Background: in a slip ring for a robot wrist, each of six tracks needs a sliding contact that works in both directions of turning.

Requirements, measured from the drum's axis:
- The track is a 90° vee whose bottom lies at radius 33.
- The contact is soldered into a circuit board 1.6 mm thick, its near face at 39 mm, through a slot of 2.6 × 0.7.
- Tracks are 2 mm apart, and a guide with slits of 0.4 mm keeps each contact in its lane.
- 1 A, at two points at least, so that a bounce at one does not break the circuit.
- At least 0.05 N at each point; low drag and wear at 110 rpm.
- 2,400 a year.

One wire bent into a staple with two legs gives two contact points from a single soldered part. The legs are mirror images, so both directions of turning are alike.

The wire is 0.3 mm solid gold alloy, listed as phosphor bronze, which has the same modulus. It is springy, easy to solder, and 0.1 mm narrower than the guide's slit. The foot is 2.1 mm wide over the wire and 2.4 mm high, so it passes through the board and stands out for soldering, while the shoulders rest on the near face.

Each leg dives at 55° and then flattens to 19°, where it lies on the track as a tangent and runs 1.5 mm past the contact. Bends have a 0.6 mm radius.

From shoulder to contact the wire is about 11.7 mm long. Bent 5° further than it sits, it is pushed back by 0.9 mm, which gives 3 × 110,000 × 0.0004 × 0.9 / 11.7³ = 0.07 N for a straight wire. The bent leg is a little stiffer, at about 0.08 N.

CAD program (FreeCAD, mm):

```python
"""Brush, drawn as it sits on the track; it is made with each leg bent 5 degrees further towards the drum at the shoulder.

The drum's axis is parallel to z, through x = 0, y = -38.85; the board's near face is at y = 0.15.
"""

import math
import FreeCAD as App
import Part
from FreeCAD import Vector

CONTACT_D = 67
VEE_DEPTH = 0.5
BOARD_Y = 39
BRUSH_D, BRUSH_BEND_R, BRUSH_BASE, BRUSH_OVERRUN = 0.3, 0.6, 2.5, 1.5
BRUSH_FOOT_W = 1.8
BRUSH_FOOT_L = 2.4
BRUSH_DIVE = 55
BRUSH_ANGLE = 19
BRUSH_Y = BOARD_Y - BRUSH_D / 2
BRUSH_RADIUS = CONTACT_D / 2 - VEE_DEPTH + BRUSH_D / math.sqrt(2)


def polar(radius, angle):
    return Vector(radius * math.cos(math.radians(angle)), radius * math.sin(math.radians(angle)), 0)


def brush_corners():
    """From tip to tip: the foot stands through the board, the shoulders on its pad, and each leg lies on the track as a tangent."""
    base = Vector(BRUSH_BASE, 0, 0)
    dive, leg, outward = (polar(1, angle) for angle in (-BRUSH_DIVE, -BRUSH_ANGLE, 90 - BRUSH_ANGLE))
    contact = outward * BRUSH_RADIUS - Vector(0, BRUSH_Y, 0)
    knee = base + dive * ((contact - base).dot(outward) / dive.dot(outward))
    right = [Vector(BRUSH_FOOT_W / 2, BRUSH_FOOT_L, 0), Vector(BRUSH_FOOT_W / 2, 0, 0), base, knee, contact + leg * BRUSH_OVERRUN]
    return [Vector(-p.x, p.y, 0) for p in right[::-1]] + right


def rounded_path(points, radius):
    """A wire through the points, with an arc of the given radius at each inner corner."""
    edges = []
    start = points[0]
    for before, corner, after in zip(points, points[1:], points[2:]):
        u = (before - corner).normalize()
        v = (after - corner).normalize()
        half = u.getAngle(v) / 2
        setback = radius / math.tan(half)
        middle = corner + (u + v).normalize() * (radius / math.sin(half) - radius)
        arc_start, arc_end = corner + u * setback, corner + v * setback
        edges.append(Part.LineSegment(start, arc_start).toShape())
        edges.append(Part.Arc(arc_start, middle, arc_end).toShape())
        start = arc_end
    edges.append(Part.LineSegment(start, points[-1]).toShape())
    return Part.Wire(edges)


corners = brush_corners()
path = rounded_path(corners, BRUSH_BEND_R)
profile = Part.Wire([Part.makeCircle(BRUSH_D / 2, corners[0], corners[1] - corners[0])])
brush = path.makePipeShell([profile], True, False)

result = brush
Part.show(result)
```
